A steel partition in an air conditioner, 1 mm thick and 444 mm wide, carries a fan that turns at 42.5 Hz, a condenser and an electrical box, and a compressor runs nearby at 47.5 Hz. It needs a stiffener up its back that lifts its first natural frequency clear of both. The flat there is 519 mm high, insulation leaves a strip 30 mm wide, and the condenser begins 35 mm behind; two of the fan's studs, pressed in flush with the partition's back, sit in the strip, 4 mm left of its middle seen from the front, 378.5 and 422.5 mm above the flat's lower end. Outdoor air reaches this side, from -40 to 55 °C, and 2,000 stiffeners a year are wanted.

Stiffness for little mass is the whole task, and depth gives it. A channel 28 mm wide and 26 mm deep, of 1 mm sheet, has a second moment of about 5,600 mm⁴. The partition's own sheet has 444 x 1³ / 12 = 37 mm⁴, so the channel is some 150 times as stiff. I expect a first mode of about 69 Hz, to be tested.

The open side faces the condenser and stays 9 mm clear of it, and the insulation keeps 1 mm on each side. At 516 mm the channel runs almost from bend to bend of the partition, so no limp strip is left at either end.

Eight holes of 3.4 mm take blind rivets, at most 80 mm apart, so that sheet and channel bend as one. They keep at least 17 mm from the fan's studs along the channel.

It is laser-cut and folded twice from galvanised steel DX51D. The zinc is its protection in outdoor air, and it isn't painted.

CAD program (FreeCAD, mm):

```python
"""Partition channel.

The origin is the middle of its back, which lies on the partition; x points right as seen from the front, y to the condenser, z up.
CHANNEL_Z and CHANNEL_RIVETS_Z are heights in the whole air conditioner, where the lower end of the partition's flat is at 244.
"""

import FreeCAD as App
import Part
from FreeCAD import Vector

T = 1  # panels; every inside bend radius is one thickness
BARE_RIVET_HOLE = 3.4
CHANNEL_W, CHANNEL_DEPTH, CHANNEL_Z = 28, 26, (246, 762)
CHANNEL_RIVETS_Z = (255, 325, 400, 480, 545, 605, 685, 753)

length = CHANNEL_Z[1] - CHANNEL_Z[0]
middle = sum(CHANNEL_Z) / 2


def rounded_block(width, back, radius):
    """A block as long as the channel, with its two upright edges at the back rounded."""
    block = Part.makeBox(width, CHANNEL_DEPTH, length, Vector(-width / 2, back, -length / 2))
    edges = [e for e in block.Edges if abs(e.CenterOfMass.y - back) < 0.01 and abs(e.CenterOfMass.z) < 0.01]
    return block.makeFillet(radius, edges)


# its back covers two of the fan's studs, and runs almost from bend to bend of the partition
channel = rounded_block(CHANNEL_W, 0, 2 * T).cut(rounded_block(CHANNEL_W - 2 * T, T, T))
rivets = [
    Part.makeCylinder(BARE_RIVET_HOLE / 2, 10, Vector(0, -5, z - middle), Vector(0, 1, 0))
    for z in CHANNEL_RIVETS_Z
]
channel = channel.cut(rivets)

result = channel
Part.show(result)
```
